A potted outdoor box of polycarbonate, never opened again, needs its open side closed to IP68 from −40 to 65 °C. Measured from the centre of the rim plane, the rim is 172.9 × 107.9 mm outside and 168.3 × 103.3 mm inside, with its outer 0.4 mm stepped down, and the potting lies 3.5 mm below it and rises 1 mm when hot. The lid carries an 80 × 50 × 0.2 mm label at the centre of its outer face and, inside and clear of the label, a stick-on vent 14 mm across and 0.3 mm thick with an 8 mm membrane; a hand may press on it with 250 N, and 20,000 are needed a year.

Since the box stays shut, the lid can be welded. I mould it in the rim's own resin, so the two melt together. A triangular ridge, 0.8 mm wide and 0.6 mm high, runs round the underside and melts over the rim's flat land. Inside it, a 2 mm lip with 0.2 mm of play locates the lid, and it stays 0.5 mm above the potting at its highest.

The skin is 2.5 mm thick, with five ribs 1.5 mm high against warp. They do little for a 250 N hand: the skin bends until the ribs rest on the potting 2 mm below, so that load needs a test.

The label lies in a 0.3 mm recess, below the surface. The vent has a shallow seat of its own near one end, with four 1.5 mm holes that all open within its 8 mm membrane.

The model, in CadQuery:

```python
"""Cover."""

from math import radians, tan
import cadquery as cq

LENGTH, WIDTH, CORNER = 174, 109, 5.5
DEPTH, FLOOR, WALL, SKIN, RIB = 38, 3, 3.4, 2.5, 1.6  # WALL at its root; SKIN for cover and inner walls
DRAFT, EDGE, ROOT, PLAY = 1, 0.8, 0.6, 0.2  # PLAY a side between mouldings
SLOPE = tan(radians(DRAFT))
RIM_Z = DEPTH - SKIN
LEAN = (RIM_Z - FLOOR) * SLOPE
LIP_H, COVER_RIB_H = 2, 1.5
RIDGE_H = 0.6
RIDGE_W = 0.8
VENT_SEAT = 15
VENT_T = 0.3
VENT_X = 62
VENT_HOLE = 1.5
VENT_CIRCLE = 5
LABEL_L = 80
LABEL_W = 50
LABEL_CORNER = 3
LABEL_RECESS = 0.3


def outline(inset):
    """Length, width and corner radius of the body, drawn in by inset."""
    return LENGTH - 2 * inset, WIDTH - 2 * inset, CORNER - inset


def rounded(length, width, corner):
    """Sketch of a rectangle with rounded corners."""
    return cq.Sketch().rect(length, width).vertices().fillet(corner).reset()


lip, seam = WALL - LEAN + PLAY, rounded(*outline(WALL / 2)).wires().val()

cover = (
    cq.Workplane("XY")
    .placeSketch(rounded(*outline(LEAN)))
    .extrude(SKIN, taper=DRAFT)
    .faces(">Z")
    .edges()
    .fillet(EDGE)
)
label = (
    cq.Workplane("XY", origin=(0, 0, SKIN))
    .placeSketch(rounded(LABEL_L + 1, LABEL_W + 1, LABEL_CORNER + 0.5))
    .extrude(-LABEL_RECESS)
)
cover = cover.cut(label)

# locating lip
lip_inside = cq.Workplane("XY").placeSketch(rounded(*outline(lip + RIB))).extrude(-LIP_H)
lip_ring = (
    cq.Workplane("XY")
    .placeSketch(rounded(*outline(lip)))
    .extrude(-LIP_H)
    .faces("<Z")
    .edges()
    .chamfer(0.5)
    .cut(lip_inside)
)
cover = cover.union(lip_ring)

# energy director; all of it melts over the rim's flat land
ridge = (
    cq.Workplane("XZ", origin=((LENGTH - WALL) / 2, 0, 0))
    .polyline([(-RIDGE_W / 2, 0), (0, -RIDGE_H), (RIDGE_W / 2, 0)])
    .close()
    .sweep(seam)
)
cover = cover.union(ridge)

# ribs against warp
length, width, _ = outline(lip + RIB / 2)
ribs = (
    cq.Workplane("XY")
    .pushPoints([(-length / 4, 0), (0, 0), (length / 4, 0)])
    .rect(SKIN / 2, width)
    .extrude(-COVER_RIB_H)
)
cross_ribs = (
    cq.Workplane("XY")
    .pushPoints([(0, -width / 6), (0, width / 6)])
    .rect(length, SKIN / 2)
    .extrude(-COVER_RIB_H)
)
cover = cover.union(ribs.union(cross_ribs))
cover = (
    cover.faces("|Z")
    .filter(lambda field: abs(field.Center().z) < 0.01 and not field.innerWires())
    .edges()
    .fillet(ROOT)
)

# the vent's seat, and the holes through which the air over the potting breathes
seat = cq.Workplane("XY", origin=(VENT_X, 0, 0)).circle(VENT_SEAT / 2).extrude(VENT_T)
holes = (
    cq.Workplane("XY", origin=(VENT_X, 0, 0))
    .polarArray(VENT_CIRCLE / 2, 0, 360, 4)
    .circle(VENT_HOLE / 2)
    .extrude(2 * SKIN, both=True)
)
cover = cover.cut(seat).cut(holes)

result = cover
```
